This plate closes the underside of a spraying drone's hub. Eight arms leave it at 45° steps from +x. Positions are in mm from the centre, y to the rear.
- Arm clamps, 14 long, 28 wide and 21 high, sit between it and an upper plate of the same thickness, at radii 74 and 126. Their M3 studs pass through 11 either side of each arm and take nuts below.
- In a hard landing, four inner clamps each press down with 1.6 kN, and the outer clamps of those arms each press up with 2.1 kN.
- A punch for a 3 mm pin must pass at radius 74 on every arm.
- M3 points at (±48, ±90) carry a hung load, 260 N each.
- A board stands above on four M3 points at radius 25, the first at 22.5°.
- Socket, 13.6 x 25.6 (long side tangential), at radius 124, 67.5°; M3 screws 36 apart.
- Aerial feet, 4 mm: radius 133, at 112.5° and 247.5°.
- Grommet, 18 mm seat: radius 118, 22.5°.
- Water must drain; spray is corrosive.
- A cover surrounds it at radius 147.
- 500 a year.

Everything here is a hole in one plane, so I cut the plate by laser from 1.52 mm 6061-T6 sheet and anodise it against the spray.

The landing load decides whether such thin sheet will do. Two nuts share 1.6 kN. Each M3 nut, 5.5 mm across, tries to shear a ring of π x 5.5 x 1.52 = 26 mm², which gives 31 MPa. That is low for this alloy.

The landing also tilts the arm. Both its clamps grip one stiff tube and tilt with it, so the bare sheet between them can't bend in an S. It takes the tube's curve and, being a tenth as thick, a tenth of its bending stress.

The two plates hold the arm's moment as a sandwich: this one is pulled and the upper one pushed. At the inner clamp the moment is 2.1 kN x 52 mm = 109 N m, and over the 22.5 mm between the middles of the plates that makes 4.85 kN. If only the 28 mm under the clamp carried it, less 11.3 mm of holes, the stress would be 4850 / (16.7 x 1.52) = 191 MPa, and the alloy yields at 276. The arm's four studs bring this pull in, 1.21 kN each. Even without friction they press on their holes with only 1210 / (3 x 1.52) = 265 MPa. So the thin sheet will do.

The disc has a radius of 139 mm, 8 mm clear of the cover. Stud and hung-load holes are 3.4 mm, and the punch gets 4.5 mm. The board's and the socket's screw points are 4.2 mm holes for pressed-in standoffs and nuts, because thin sheet holds no useful thread. The socket's opening has 0.3 mm of play all round.

A 34 mm hole in the middle lets water out. The 18 mm window for the grommet is repeated in the six other gaps between arms that have no socket.

CAD program (FreeCAD, mm):

```python
"""Lower plate."""

import math

import FreeCAD as App
import Part
from FreeCAD import Vector

ARMS = 8
CLAMP_BOLT_Y = 11
INNER_CLAMP_R, OUTER_CLAMP_R = 74, 126
THIN = 1.52
PLATE_R = 139
WINDOW_R, WINDOW_D, LEAD_WINDOWS = 118, 18, (22.5, 112.5, 247.5)  # the angles are the grommet's, then those of the two aerials
DRAIN_D = 34
M3_HOLE, M4_HOLE, CLINCH_HOLE = 3.4, 4.5, 4.2
AERIAL_R = 133
AERIAL_HOLE = 4
AERIAL_ANGLES = LEAD_WINDOWS[1:]
PDB_SCREW_R = 25
MAIN_ANGLE = 67.5
MAIN_R = 124
MAIN_BODY = (13.6, 25.6)
MAIN_SCREWS = 36
POSTS = (96, 180)
SECTOR = 360 / ARMS


def polar(radius, angle, across=0):
    """The point at a radius and an angle, moved sideways from the radial line."""
    a = math.radians(angle)
    return Vector(radius * math.cos(a) - across * math.sin(a), radius * math.sin(a) + across * math.cos(a), 0)


def hole(diameter, centre):
    return Part.makeCylinder(diameter / 2, THIN, centre)


def centre_plate(bolt_hole):
    """What both centre plates share: the rim, the clamp holes, the way for each root pin's punch, and a socket's seat."""
    cuts = []
    for i in range(ARMS):
        for radius in (INNER_CLAMP_R, OUTER_CLAMP_R):
            for y in (-CLAMP_BOLT_Y, CLAMP_BOLT_Y):
                cuts.append(hole(bolt_hole, polar(radius, i * SECTOR, y)))
        cuts.append(hole(M4_HOLE, polar(INNER_CLAMP_R, i * SECTOR)))

    length, width = MAIN_BODY[0] + 0.6, MAIN_BODY[1] + 0.6
    seat = Part.makeBox(length, width, THIN, Vector(MAIN_R - length / 2, -width / 2, 0))
    seat = seat.makeFillet(1, [e for e in seat.Edges if e.BoundBox.ZLength > THIN / 2])
    seat.rotate(Vector(0, 0, 0), Vector(0, 0, 1), MAIN_ANGLE)
    cuts.append(seat)
    for y in (-MAIN_SCREWS / 2, MAIN_SCREWS / 2):
        cuts.append(hole(CLINCH_HOLE, polar(MAIN_R, MAIN_ANGLE, y)))
    return Part.makeCylinder(PLATE_R, THIN).cut(cuts)


holes = [hole(DRAIN_D, Vector(0, 0, 0))]
for i in range(1, ARMS):
    holes.append(hole(WINDOW_D, polar(WINDOW_R, MAIN_ANGLE + i * SECTOR)))
for angle in AERIAL_ANGLES:
    holes.append(hole(AERIAL_HOLE, polar(AERIAL_R, angle)))
for i in range(4):
    holes.append(hole(CLINCH_HOLE, polar(PDB_SCREW_R, SECTOR / 2 + i * 90)))
for x in (-POSTS[0] / 2, POSTS[0] / 2):
    for y in (-POSTS[1] / 2, POSTS[1] / 2):
        holes.append(hole(M3_HOLE, Vector(x, y, 0)))

result = centre_plate(M3_HOLE).cut(holes)
Part.show(result)
```
